Seven of these, end to end at 57.15 mm pitch, insulate and hold three live copper bars in a 208 V panelboard. That makes 28,000 a year.

Datum: the middle of the module, level with the steel rails it rests on; y runs along the bars.

- Bars: 36 x 3, at x = -56, 0 and 56, underside at z = 12. Locating holes of 4.4 mm at (-56, 0), (0, 19.05) and (56, 0).
- Connectors: at y = 0 and ±19.05, with level tails 8 wide and 4 thick, underside at z = 35, reaching to x = ±30. They must not turn.
- A cover rests on top at z = 34.7. Its 10-32 screws pass through at x = ±105, y = 0 into the rails, which start at x = ±88.
- A fault pushes each bar sideways with 1 kN a metre.
- Surface path between bars at least 31.8 mm; flammability V-0.

Fault force on one bar is 1,000 x 0.057 = 57 N in each module, and it acts along the whole length. So 2 mm walls run the full length of both edges of each bar, with 0.2 mm play. Two ribs hold the bar 12 mm up.

Between neighbouring bars a surface path over the walls is 12.5 + 15.6 + 12.5 = 41 mm. At the seams between modules it can cut across the walls' ends, and is about 34 mm.

Glass-filled PBT is stiff, and 28,000 a year suits a mould. It must be a flame-retardant grade rated V-0, since plain glass-filled PBT is only HB. Walls have 0.6 to 1 degree of draft and 0.8 mm root radii.

A 4 mm pin locates each bar. Under each connector tail stands a stilt, 3 x 12.5 mm, whose top is a cradle 8.3 mm wide; two cradles keep a connector from turning. Rims and 10.4 mm pillars reach up to the cover, so tightening the long screws presses on solid columns. The module is 0.3 mm shorter than its pitch.

CAD program (CadQuery, mm):

```python
"""Base module. Bus support for three rows, with a locating pin for each bar and two cradles for each connector. Origin: middle of its underside."""

import cadquery as cq

CLEAR_10 = 5.4
DRAFT = 1
FINE_DRAFT = 0.6
ROOT_R = 0.8
PIN_DRAFT = 5
TRIM_T = 2
BOX_D = 146
BOX_T = 1.5
CLIP_T = 0.6
BACK_Z = -TRIM_T - CLIP_T - BOX_D
POLE = 19.05
FRONT_T = 1.5
FRONT_Z = -32
RAIL_H = 18
RAIL_Z = BACK_Z + BOX_T + RAIL_H
BRACKET_H = FRONT_Z - FRONT_T - RAIL_Z
MODULE, MODULE_PLAY, ROW_YS, BETWEEN_ROWS = 3 * POLE, 0.3, (POLE, 0, -POLE), (-POLE / 2, POLE / 2)
BREAKER_H = 56
BREAKER_PLAY = 0.6
SEAT_Z = BRACKET_H - BREAKER_H - BREAKER_PLAY
BAR_W, BAR_T, BAR_PITCH, BAR_Z = 36, 3, 56, 12  # the height gives 31.8 of creepage through the troughs between them (UL 67)
BAR_XS, BAR_TOP = (-BAR_PITCH, 0, BAR_PITCH), BAR_Z + BAR_T
BAR_PLAY = 0.2
BAR_PIN_D = 4
BAR_PIN_YS = (0, POLE, 0)
LINK_T = 4
PAD_Z = SEAT_Z
NECK_W = 8
TAIL_X = 30
STILT = (3, 12.5)
CRADLE_H = 3
CRADLE_PLAY = 0.15
STILT_X = TAIL_X - STILT[0] / 2
MODULE_HALF = 98
FLOOR = 2.5
WALL = 2
RIB = 1.8
RIM_T = 3
BASE_EAR = (14, 8, 2)
MODULE_SCREW_X = MODULE_HALF + 7
PILLAR_D = 10.4
SEAT_PAD = (12, 3.5, 2)
DECK_T, DECK_TOP = 2.3, SEAT_Z - SEAT_PAD[2]
DECK_Z = DECK_TOP - DECK_T


def inside_corners(part):
    """The edges along which walls, ribs and bosses meet each other or the floor."""
    solid, corners = part.solids().val(), []
    for edge in solid.Edges():
        middle = edge.positionAt(0.5)
        n = [face.normalAt(middle).normalized() for face in edge.ancestors(solid, "Face").Faces()]
        if n[0].dot(n[-1]) < 0.9 and solid.isInside(middle + (n[0] - n[-1]) * 0.05):
            corners.append(edge)
    return corners


def pair(x, y):
    return [(-x, y), (x, y)]


STILTS = [p for y in ROW_YS for p in pair(STILT_X, y)]

half, pillars = (MODULE - MODULE_PLAY) / 2, pair(MODULE_SCREW_X, 0)
edge = BAR_W / 2 + BAR_PLAY + WALL / 2

# Floor with two ears
reach, ear_half, r = BASE_EAR
ear_plan = cq.Sketch().rect(2 * (MODULE_HALF + reach), 2 * ear_half).vertices().fillet(r)
ears = cq.Workplane("XY").placeSketch(ear_plan).extrude(FLOOR, taper=DRAFT)
base = cq.Workplane("XY").rect(2 * MODULE_HALF, 2 * half).extrude(FLOOR, taper=DRAFT).union(ears)

# Rims that carry the deck, a pair of walls for each bar and ribs that hold the bars off the floor
base = (
    base.pushPoints(pair(MODULE_HALF - RIM_T / 2, 0))
    .rect(RIM_T, 2 * half)
    .extrude(DECK_Z, taper=DRAFT)
    .pushPoints([(x + s * edge, 0) for x in BAR_XS for s in (-1, 1)])
    .rect(WALL, 2 * half)
    .extrude(BAR_TOP, taper=DRAFT)
    .pushPoints([(x, y) for x in BAR_XS for y in BETWEEN_ROWS])
    .rect(2 * edge, RIB)
    .extrude(BAR_Z, taper=DRAFT)
)

# Locating pins
pins = (
    cq.Workplane("XY", origin=(0, 0, FLOOR))
    .pushPoints(list(zip(BAR_XS, BAR_PIN_YS)))
    .circle(BAR_PIN_D / 2)
    .extrude(BAR_TOP - BAR_PLAY - FLOOR, taper=FINE_DRAFT)
    .faces(">Z")
    .edges()
    .fillet(ROOT_R)
)
base = base.union(pins)

# Stilts for the connectors
stilt_plan = cq.Sketch().push(STILTS).rect(*STILT).reset().vertices().fillet(ROOT_R)
stilts = (
    cq.Workplane("XY", origin=(0, 0, FLOOR))
    .placeSketch(stilt_plan)
    .extrude(PAD_Z - LINK_T + CRADLE_H - FLOOR, taper=FINE_DRAFT)
)
base = base.union(stilts)

# Screw pillars, each tied to its rim by a rib
pillar_bosses = (
    cq.Workplane("XY", origin=(0, 0, FLOOR))
    .pushPoints(pillars)
    .circle(PILLAR_D / 2)
    .extrude(DECK_Z - FLOOR, taper=FINE_DRAFT)
)
rib_start = MODULE_HALF - RIM_T / 2
pillar_ribs = (
    cq.Workplane("XY")
    .pushPoints(pair((rib_start + MODULE_SCREW_X) / 2, 0))
    .rect(MODULE_SCREW_X - rib_start, WALL)
    .extrude(DECK_Z, taper=FINE_DRAFT)
)
screw_holes = cq.Workplane("XY").pushPoints(pillars).circle(CLEAR_10 / 2).extrude(DECK_Z, taper=-FINE_DRAFT)
base = base.union(pillar_bosses).union(pillar_ribs).cut(screw_holes)

base = base.newObject(inside_corners(base)).fillet(ROOT_R)

# Cradles in the tops of the stilts
cradles = (
    cq.Workplane("XY", origin=(0, 0, PAD_Z - LINK_T))
    .pushPoints(STILTS)
    .rect(2 * STILT[0], NECK_W + 2 * CRADLE_PLAY)
    .extrude(LINK_T, taper=-PIN_DRAFT)
)
result = base.cut(cradles)
```
